Design the part that ties a slide's table to its four guide blocks and ball nut. Datum: screw axis y = z = 0, nut flange's seat x = 0. Sizes in mm.

- Blocks: tops at z = -1, centres at y = ±41.5, x = 52.5 and 122, each 42 wide and 69.1 long; four M5 threads on a 32 square, 7 deep. One row must be located, the other finds its rail.
- Nut: body 36 across, 41 long; flange 58 x 44 with six M6 on a 47 circle at 0, 45, 135, 180, 225 and 315°. The screw, 20 across, sets its position.
- Table: underside at z = 26; M8 at y = ±31, x = 11, 79 and 147; 4 mm dowels at (52.5, 37) and (122, -37).
- Thrust 2,400 N at the nut; 150 N m tipping; 980 N down.
- Room: 138 wide up to z = 6.5, 93 wide above; between the rails 63 wide, down to z = -29. On each side a 4.5 mm hole through the roof, at y = ±57.5, lets a key down to the outer block screws as the slide brings them under it.
- 1,000 a year.

Block seats, nut face and table seat must agree, so it is milled from 6061-T6 plate in two clampings and anodised.

A central body 89 mm wide passes the 93 mm opening. Low flanges, 133 mm wide and 6.5 mm thick, reach the outer block screws and stay 1 mm under the roof. These screws have button heads, 2.75 mm high, in recesses 2.8 mm deep; a 5 mm cap head would strike the roof.

The nut's lower screws lie far below the block seats. A boss 57 mm wide hangs between the rails to z = -24 to take them. It is 17 mm long and ends 0.95 mm before the first blocks.

The nut's bore is 37 mm, which leaves 0.5 mm of air all round, so the screw centres the nut before its screws are tightened. Behind it, a tunnel 24 mm wide clears the screw.

A 4 mm shoulder along one edge locates one row of blocks. The other row has only the play of its 5.5 mm holes, and settles on its rail.

The model, in FreeCAD:

```python
"""Saddle. x and y are the brief's; heights are 50 more than the brief's z, so the screw axis is at z = 50."""

import math
import FreeCAD as App
import Part
from FreeCAD import Vector

AXIS_Z = 50
EDGE = 0.7  # lead-in of the nut's bore
PITCH = {3: 0.5, 4: 0.7, 5: 0.8, 6: 1, 8: 1.25}  # ISO metric coarse
CLEAR = {4: 4.5, 5: 5.5, 6: 6.6, 8: 9}
COUNTERBORE = {4: (8, 4.3), 5: (10, 5.3), 8: (14, 8.3)}  # diameter, depth for ISO 4762 heads
DOWEL_D = 4
DOWEL_HOLE = 8.5
DOWEL_DRILLED = 9.2
TIGHT = -0.02
REAM_STOCK = 0.2
SEAT_Z = 21
RAIL_Y = 41.5
BLOCK_H = 28
BLOCK_W = 42
BLOCK_HOLES = (32, 32)
NUT_D, NUT_L = 36, 51
FLANGE_T = 10
NUT_PCD = 47
NUT_ANGLES = (0, 45, 135, 180, 225, 315)
TABLE_L = 175
BELLY_Z = 76
DECK_SCREW_X, DECK_SCREW_Y, DECK_SCREW_PITCH, DECK_TAP = 94.5, 31, 68, 16.5  # M8, their depth
SADDLE_SET, SADDLE_HALF = 15.5, 44.5  # set back under the table
SADDLE_L = TABLE_L - SADDLE_SET
SADDLE_Z, SADDLE_FLANGE_T = SEAT_Z + BLOCK_H, 6.5
DATUM_Y, DATUM_T, DATUM_H = RAIL_Y + BLOCK_W / 2, 4, 4  # the shoulder that the row of blocks at +y bears against
SADDLE_W = 2 * (DATUM_Y + DATUM_T)
BOSS_L, BOSS_W, BOSS_Z = 17, 57, 26
NUT_BORE_D, NUT_BORE_L, NUT_TAP = NUT_D + 1, NUT_L - FLANGE_T + 1, 11.5  # the nut floats in the bore until its screws are tightened
TUNNEL_W, TUNNEL_Z = 24, 62  # round the screw, behind the nut
BLOCK_XS, INNER_HEAD_Z, OUTER_HEAD_Z = (52.5, 122), 68, 52.7
SADDLE_DOWELS = [(BLOCK_XS[0], 37), (BLOCK_XS[1], -37)]
SIDES = (-1, 1)
NUT_HOLES = [(NUT_PCD / 2 * math.cos(math.radians(a)), AXIS_Z + NUT_PCD / 2 * math.sin(math.radians(a))) for a in NUT_ANGLES]
TABLE_DECK_HOLES = [(DECK_SCREW_X + k * DECK_SCREW_PITCH, side * DECK_SCREW_Y) for side in SIDES for k in (-1, 0, 1)]
SADDLE_DECK_HOLES = [(x - SADDLE_SET, y) for x, y in TABLE_DECK_HOLES]
BLOCK_HOLE_XS = [x + end * BLOCK_HOLES[0] / 2 for x in BLOCK_XS for end in SIDES]
INNER_BLOCK_HOLES = [(x, side * (RAIL_Y - BLOCK_HOLES[1] / 2)) for side in SIDES for x in BLOCK_HOLE_XS]
OUTER_BLOCK_HOLES = [(x, side * (RAIL_Y + BLOCK_HOLES[1] / 2)) for side in SIDES for x in BLOCK_HOLE_XS]

INWARD = Vector(1, 0, 0)  # from the end face
DOWN = Vector(0, 0, -1)


def drilled(point, way, d, depth):
    return Part.makeCylinder(d / 2, depth, point, way)


def tapped(point, way, d, depth):
    """A blind thread, drilled three pitches deeper."""
    return [drilled(point, way, d, depth), drilled(point, way, d - PITCH[d], depth + 3 * PITCH[d])]


def reamed(point, way, fit):
    return [drilled(point, way, DOWEL_D + fit, DOWEL_HOLE), drilled(point, way, DOWEL_D - REAM_STOCK, DOWEL_DRILLED)]


def bored(point, way, d, depth):
    """A seat with its lead-in."""
    return [drilled(point, way, d, depth), Part.makeCone(d / 2 + EDGE, d / 2 - EDGE, 2 * EDGE, point, way)]


def counterbored(point, d, head_z):
    """A clearance hole right through, with its screw head seated at head_z."""
    return [drilled(point, DOWN, CLEAR[d], point.z), drilled(point, DOWN, COUNTERBORE[d][0], point.z - head_z)]


def symmetric(half):
    """A section from its right half, listed from the bottom up."""
    corners = half + [(-y, z) for y, z in reversed(half)]
    points = [Vector(0, y, z) for y, z in corners]
    return Part.Face(Part.makePolygon(points + points[:1]))


flange_z = SADDLE_Z + SADDLE_FLANGE_T
section = symmetric([(SADDLE_W / 2, SADDLE_Z), (SADDLE_W / 2, flange_z), (SADDLE_HALF, flange_z), (SADDLE_HALF, BELLY_Z)])
saddle = section.extrude(Vector(SADDLE_L, 0, 0))
datum = Part.makeBox(SADDLE_L, DATUM_T, DATUM_H, Vector(0, DATUM_Y, SADDLE_Z - DATUM_H))
# hangs between the rails, ahead of the blocks
boss = Part.makeBox(BOSS_L, BOSS_W, SADDLE_Z - BOSS_Z, Vector(0, -BOSS_W / 2, BOSS_Z))
saddle = saddle.fuse([datum, boss]).removeSplitter()

saddle = saddle.cut(bored(Vector(0, 0, AXIS_Z), INWARD, NUT_BORE_D, NUT_BORE_L))
tunnel = Part.makeBox(SADDLE_L, TUNNEL_W, TUNNEL_Z - SADDLE_Z, Vector(NUT_BORE_L - TUNNEL_W, -TUNNEL_W / 2, SADDLE_Z))
saddle = saddle.cut(tunnel)

holes = []
for y, z in NUT_HOLES:
    holes += tapped(Vector(0, y, z), INWARD, 6, NUT_TAP)
for x, y in SADDLE_DECK_HOLES:
    holes += tapped(Vector(x, y, BELLY_Z), DOWN, 8, DECK_TAP)
for x, y in SADDLE_DOWELS:
    holes += reamed(Vector(x, y, BELLY_Z), DOWN, TIGHT)
for x, y in INNER_BLOCK_HOLES:
    holes += counterbored(Vector(x, y, BELLY_Z), 5, INNER_HEAD_Z)
for x, y in OUTER_BLOCK_HOLES:
    holes += counterbored(Vector(x, y, flange_z), 5, OUTER_HEAD_Z)

result = saddle.cut(holes).removeSplitter()
Part.show(result)
```
